- Lets 16 m³/h of filtered water into a pool robot's axial pump, and keeps fingers out from below: no slot wider than 4 mm.
- Datum, mm: the pump's axis; height 0 on two mounting bosses at y ±34, which take 4.2 screws.
- A fixed round nose, 29 across, rises round the shaft to height 2. It is the reference for centring.
- The impeller, 81 across, turns at 2,800 rpm from height 14 upward.
- The pump's duct, bore 84, seats at height 9. Its spigot, 86.4 across, reaches 2.5 lower. Two 2.9 screws hold it at y ±49.5.
- If leaves block the inlet, the pump pulls it upward with about 40 N.
- Under water, out of the sun. 20,000 a year.

Grid, screw lugs and duct seat make one ABS moulding, drawn straight along the axis.

Four hoops, 1.8 mm thick and 5.7 mm apart, stand round a hub. The slots between them are 3.9 mm wide. About 3,200 mm² stay open, so the water passes at 4.44 L/s / 3,200 mm² = 1.4 m/s. The hoops are 6 mm deep, and a 2 mm crossbar ties them together.

The hub is bored 29.1 mm and fits over the nose. The outer ring, 9 mm high, takes the duct's spigot with about 0.65 mm a side. Even pushed fully over, the duct stays clear of the impeller, which has 1.5 mm round it.

Two plates, 10 mm wide and 3 mm thick, join hub and ring over the mounting bosses and pass the 40 N into the screws. The hoops are cut away above them for the screw heads. Posts outside the ring take the duct's screws.

CAD program (FreeCAD, mm):

```python
"""Pump inlet."""

import math
import FreeCAD as App
import Part
from FreeCAD import Vector

DRAFT = 0.7
CLEAR = 4.6
SMALL_PILOT = 2.3
SMALL_BOSS = 6.6
SEAL_D = 22
HEAT_NOSE_D = 29
INLET_Z = 208
INLET_SCREW_Y = 34
DUCT_Z = 217
DUCT_BORE = 84
DUCT_WALL = 2.5
DUCT_SCREW_Y = 49.5
GUARD_PITCH, HOOP = 5.7, 1.8  # no slot over or under the impeller is wider than 4, as ISO 13857 asks so near it


def lean(height, angle=DRAFT):
    return abs(height) * math.tan(math.radians(angle))


def pin(d, z0, z1):
    """A plain cylinder along Z."""
    return Part.makeCylinder(d / 2, abs(z1 - z0), Vector(0, 0, min(z0, z1)))


def post(d, root, tip, angle=DRAFT):
    """A drafted boss or cored hole along Z, d across at its tip."""
    return Part.makeCone(d / 2 + lean(tip - root, angle), d / 2, abs(tip - root), Vector(0, 0, root), Vector(0, 0, tip - root))


def pilot(mouth, end, d):
    """A deep cored hole for a tapping screw, drafted from its mouth."""
    return post(d + 0.15 - 2 * lean(end - mouth, 0.6), mouth, end, 0.6)


def oblong(size, z, grow=0.0):
    x, y = size[0] / 2 + grow, size[1] / 2 + grow
    return Part.makePolygon([Vector(-x, -y, z), Vector(x, -y, z), Vector(x, y, z), Vector(-x, y, z), Vector(-x, -y, z)])


def slab(size, root, tip):
    """A drafted rib, block or pocket along Z, of that size at its tip."""
    return Part.makeLoft([oblong(size, root, lean(tip - root)), oblong(size, tip)], True, True)


def hoop(r, root, tip):
    """A ring of a grid."""
    return post(2 * r + HOOP, root, tip).cut(post(2 * r - HOOP - 2 * lean(tip - root), tip, root))


# A grid too close for a finger; it centres the duct on the fixed nose round the shaft
r, height, vane, hub = DUCT_BORE / 2 + 1.9, DUCT_Z - INLET_Z, 6, SEAL_D + 12.6
inlet = Part.makeCone(r + DUCT_WALL, r + DUCT_WALL - 0.15, height).cut(Part.makeCone(r - 0.15, r, height))
solids = [post(hub, 0, vane), *(hoop((hub - HOOP) / 2 + k * GUARD_PITCH, 0, vane) for k in range(1, 5)), slab((2 * r + 2, 2), 0, vane)]
holes = []
for side in (-1, 1):
    solids += [
        slab((10, r - hub / 2 + 2), 0, 3).translated(Vector(0, side * (r + hub / 2) / 2, 0)),
        post(SMALL_BOSS + 0.4, 0, height).translated(Vector(0, side * DUCT_SCREW_Y, 0)),
        slab((4, 4), 0, height).translated(Vector(0, side * (DUCT_SCREW_Y - 3), 0)),
    ]
    holes += [
        pilot(height, 0, SMALL_PILOT).translated(Vector(0, side * DUCT_SCREW_Y, 0)),
        pin(CLEAR, 0, 3).translated(Vector(0, side * INLET_SCREW_Y, 0)),
        slab((10.4, 12), vane + 1, 3).translated(Vector(0, side * (INLET_SCREW_Y + 1.5), 0)),
    ]
holes.append(post(HEAT_NOSE_D + 0.1, 0, vane))

inlet = inlet.multiFuse(solids).removeSplitter()
for hole in holes:
    inlet = inlet.cut(hole)

result = inlet.removeSplitter()
Part.show(result)
```
